- Passes the push of a regulator's adjusting screw to its spring.
- It slides 8.5 mm in a round bore of 21 mm and must not tilt or jam.
- Spring: 20 mm outside, 2.5 mm wire, so 15 mm inside. It has to stay centred on the plate and gives up to 90 N.
- Screw: it turns while pressing on the middle of the plate through a pivot 4 mm in diameter and 1 mm long. Behind the pivot is a 14 mm collar. The spring must not be wound up by the turning.
- Dry, outside the gas, in room air.
- Needed: 600 a year.

All its neighbours are round and share one axis, so the plate is turned from bar and faced on both sides. Stainless 304 needs no coating that could rub off in the bore.

The disc is 20.6 mm in diameter and 3 mm thick. With 0.2 mm of play all round it slides freely, and its edge keeps it central. From corner to corner the disc measures 20.8 mm, less than the bore, so it can't wedge itself, but its edge can't keep it square either: the spring does that, as it presses all round the pivot. A spigot of 14.6 mm stands 3 mm into the spring and centres it, again with 0.2 mm of play. Its 0.5 mm chamfer leads the coils on.

The other face is plain. The screw's pivot rubs there on a radius of only 2 mm, while the spring grips the plate at about 9 mm, so the plate stays still as the screw turns. Under the pivot 90 N on 12.6 mm² makes 7 MPa, which the steel bears without a hardened insert.

The part in CadQuery (millimetres):

```python
"""Spring plate."""

import cadquery as cq

RANGE_SPRING = dict(wire=2.5, outer=20, active_coils=7, free_length=51, fitted_length=46)
SPRING_PLATE = 3
TOWER_BORE = 21

spigot = RANGE_SPRING["outer"] - 2 * RANGE_SPRING["wire"] - 0.4
result = (
    cq.Workplane("XY")
    .circle((TOWER_BORE - 0.4) / 2)
    .extrude(SPRING_PLATE)
    .faces(">Z")
    .workplane()
    .circle(spigot / 2)
    .extrude(SPRING_PLATE)
    .faces(">Z")
    .edges()
    .chamfer(0.5)
)
```
